- Closes the service hole of an outdoor gearbox. Behind the hole are two adjusting screws, set at the factory and perhaps once more in service.
- Hole: 11 mm, round, in a 3 mm aluminium wall. Datum: the wall's outer face.
- Outside: a steel bracket can pass 2.9 mm in front of the wall.
- Inside: the first screw end is 6 mm behind the wall.
- No pressure; driven rain, sun and frost for ten years.
- Goes in and comes out by hand, from outside only.
- 30,000 a year.

It must push in from outside, stay put and come out again, so it is a soft plug that snaps behind the wall. Silicone stays flexible in frost and stands sunlight. Pressed in a mould parted under the head, the plug's bead strips out by stretching.

The body is 11.7 mm across in the 11 mm hole, so it is squeezed 0.35 mm all round and seals on the bore. A 12.5 mm bead catches behind the 3 mm wall, and below it a taper to 10.4 mm leads the plug in. The inside is hollow, which lets the bead fold inward as it passes the hole.

The head is 14 mm across and 1.3 mm thick. It covers the hole's edge and leaves 1.6 mm to the bracket. The tail reaches 1.8 mm behind the wall, well short of the screws.

The model, in OpenSCAD:

```openscad
// Adjuster seal. Head on z = 0, with a bead behind the cover's wall.

$fn = 96;

WALL = 3;
PLUG_D = 14;
PLUG_HOLE = 11;

r = PLUG_HOLE / 2;

module plug() {
    rotate_extrude()
        polygon([
            [0, 1.3],
            [PLUG_D / 2 - 0.8, 1.3],
            [PLUG_D / 2, 0.6],
            [PLUG_D / 2, 0],
            [r + 0.35, 0],
            [r + 0.35, -WALL],
            [r + 0.75, -WALL - 0.3],
            [r - 0.3, -WALL - 1.8],
            [r - 1.4, -WALL - 1.8],
            [r - 1.6, -0.3],
            [0, -0.3]
        ]);
}

plug();
```
